Cables of 6 and 4 mm run through the middle of a robot joint, and this liner must keep them off the joint's fast shaft. Counted from the far face of the link that it turns with, it sits in a 20 mm bore 32 mm long, runs on through bores of 21 mm or more up to 109.5 mm, the last 47.5 of which turn at up to 800 rpm, and then carries a ball bearing of 20 mm bore from 110.5 to 114.5 and an encoder ring of 20 mm bore from 116 to 118, which clamps on with its own spring clip. The joint swings up to 140° each way, and the cables twist and pull on it. Beyond the link's far face there is free room within a 27 mm circle, inside the heads of eight M8 screws. Sixty a year are needed.

Everything the liner meets has a 20 mm bore, so one plain diameter of 19.97 mm serves from end to end: it slips into the link, the bearing and the encoder ring, and leaves room for a film of adhesive in the first two. Against the 21 mm shaft bore that leaves 0.5 mm of air all round, which is enough because the tube is held at both ends.

The bore is 16 mm. The two cables need 10 side by side, so they have room to twist, and the wall is still 2 mm.

I turn it from 6061 bar, 119.5 mm long overall. A flange of 23 mm, 1.5 thick, stops it against the link's far face, so it can't be pushed in too far while the adhesive sets, and the encoder ring ends up at the right height. The bore's edge has a 0.5 mm chamfer at both ends, because the cables bend and twist there, and a sharp edge would chafe them. At the encoder end this leaves 1.2 mm of flat face inside the outer lead-in.

The model, in build123d:

```python
"""Size 32 cable tube."""

from functools import cache
from types import SimpleNamespace as Sizes
from build123d import *

SLIP = 0.03
BRIDGE_LIP = 1
BRIDGE_SUNK = 2
ENCODER_HEAD = 3
ENCODER_RING = 2


def circle_of(count, diameter, z, first=0):
    return [Rot(0, 0, first + 360 * k / count) * Pos(diameter / 2, 0, z) for k in range(count)]


def screws(d, length, grip, at, kind="ISO4762"):
    """A set of screws: grip is what they pass before their thread, at their heads' seats."""
    return Sizes(d=d, length=length, grip=grip, at=at, kind=kind)


def gear_size(wall=0, stack=0, **sizes):
    """A cup-type strain wave reducer with its hollow input. z = 0 is the flange's seat; the output is below, the pulley above.
    wall is what the flange's bolts pass of the link, and stack what the hub's screws pass of the reducer."""
    g = Sizes(wall=wall, **sizes)
    g.bore, g.outside, g.width = g.bearing
    g.ring_top = g.front_z + g.width + 2
    g.cap_top = g.flange_height + g.width + 3
    g.pulley_z = g.cap_top + 1
    g.pulley_top = g.pulley_z + g.belt + 2.5
    g.pulley_middle = (g.pulley_z + g.pulley_top) / 2
    g.well = g.flange + 0.4
    g.bridge_z = g.pulley_top + 1
    g.encoder_z = g.bridge_z + g.end_bearing[2]
    g.tube_end = g.encoder_z + BRIDGE_LIP + 0.5 + ENCODER_RING
    g.encoder_d = g.end_bearing[0] + 14
    g.seal_circle = g.bolt_circle - 11
    g.bolts = screws(*g.bolt, g.flange_height + 5 + wall, circle_of(g.bolt_count, g.bolt_circle, g.flange_height + 5, 180 / g.bolt_count))
    g.hub_screws = screws(*g.hub_screw, g.hub_grip + stack, [at * Rot(180, 0, 0) for at in circle_of(g.hub_count, g.hub_circle, g.output_z - g.hub_grip, 180 / g.hub_count)])
    into_cap = lambda length, z, turn: screws(3, length, z - g.cap_top, [Rot(0, 0, a) * Pos(g.leg_r, 0, z) for a in (turn, -turn)])
    g.bridge_screws, g.head_screws = into_cap(g.head_screw - 5, g.encoder_z - BRIDGE_SUNK, 125), into_cap(g.head_screw, g.encoder_z + ENCODER_HEAD, 155)
    return g


CUP_FLOOR = (-28, -25)
ROLLER = (60, 90)
ROLLER_Z = (-44, -31)
SIZE_32 = gear_size(size=32, ratio=160, flange=110, flange_height=14, nose=ROLLER[1], cup=81, wall=41, output_z=ROLLER_Z[0], front_z=-10, pilot=ROLLER[0], spigot=4, bolt=(5, 70), bolt_count=12, bolt_circle=100,
                    hub_screw=(8, 55), hub_count=8, hub_circle=40, hub_grip=28, stack=CUP_FLOOR[1] - ROLLER_Z[0], dowel=5, dowel_length=24, dowels=circle_of(2, 42, ROLLER_Z[0] + 4),
                    bearing=(25, 37, 7), code=6805, shaft_bore=21, tube=(20, 16), tube_grip=28, end_bearing=(20, 27, 4), end_code=6704, teeth=64, belt=10, web=(12, 18), leg_r=38, head_screw=30,
                    grams={"circular spline": 470, "flexspline": 120, "wave generator": 300})
SIZE_20 = gear_size(size=20, ratio=100, flange=93, flange_height=14, nose=72, cup=51, ring=58, output_z=-24, front_z=-20, pilot=32, spigot=4, bolt=(4, 25), bolt_count=8, bolt_circle=82,
                    hub_screw=(5, 70), hub_count=6, hub_circle=45, hub_grip=63, dowel=4, dowel_length=8, dowels=circle_of(1, 45, -24),
                    bearing=(20, 32, 7), code=6804, shaft_bore=17, tube=(16, 13), tube_grip=54, end_bearing=(15, 21, 4), end_code=6702, teeth=48, belt=10, web=(12, 17), leg_r=31, head_screw=30,
                    grams={"circular spline": 490, "bearing case": 215, "output ring": 185, "flexspline": 36, "wave generator": 90})
SIZE_14 = gear_size(size=14, ratio=100, flange=73, flange_height=10, nose=56, cup=36, ring=40, output_z=-17, front_z=-14, pilot=21, spigot=3, bolt=(3, 20), bolt_count=6, bolt_circle=65,
                    hub_screw=(3, 10), hub_count=6, hub_circle=31, hub_grip=3, dowel=3, dowel_length=6, dowels=circle_of(1, 31, -17),
                    bearing=(12, 21, 5), code=6801, shaft_bore=9.6, tube=(9, 7.4), tube_grip=3, end_bearing=(9, 14, 4.5), end_code=679, teeth=30, belt=7, web=(6, 13), leg_r=22, head_screw=25,
                    grams={"circular spline": 235, "bearing case": 128, "output ring": 72, "flexspline": 17, "wave generator": 28})


def outline(*corners):
    """A polygon; a corner's third number is its radius."""
    area = sum(a[0] * b[1] - a[1] * b[0] for a, b in zip(corners, corners[1:] + corners[:1]))
    with BuildSketch() as s:
        Polygon(*[c[:2] for c in (corners if area > 0 else corners[::-1])], align=None)
        for c in corners:
            if len(c) > 2 and c[2] > 0:
                fillet(s.vertices().sort_by_distance((*c[:2], 0))[0], c[2])
    return s.sketch


def turned(*profile, at=Pos(), mode=Mode.ADD):
    """Revolves a profile of (diameter, z) about the z of at."""
    revolve(at * (Plane.XZ * outline(*[(p[0] / 2, *p[1:]) for p in profile])), Axis(at.position, Plane(at).z_dir), mode=mode)


@cache
def cable_tube(size):
    """Bonded into the link that it turns with, where its flange stays, and into the ball bearing at its other end.
    In size 32 the link's far face is at z = -72, and the tube's encoder end at z = 46."""
    g = GEARS[size]
    (d, bore), root, end, journal = g.tube, g.output_z - g.tube_grip, g.tube_end, g.end_bearing[0] - SLIP
    step = [(d - SLIP, g.pulley_top - 0.5), (journal, g.pulley_top)] * (g.end_bearing[0] < d)
    edge = min(0.5, (journal - 0.6 - bore) / 4)  # the bore's chamfer at the encoder end, for the cables; it takes at most half of a thin wall's end face
    with BuildPart() as p:
        turned((bore, root - 1), (bore + 1, root - 1.5), (d + 3, root - 1.5), (d + 3, root), (d - SLIP, root), *step, (journal, end - 0.3), (journal - 0.6, end),
               (bore + 2 * edge, end), (bore, end - edge))
    return p.part


GEARS = {g.size: g for g in (SIZE_32, SIZE_20, SIZE_14)}

result = cable_tube(32)
```
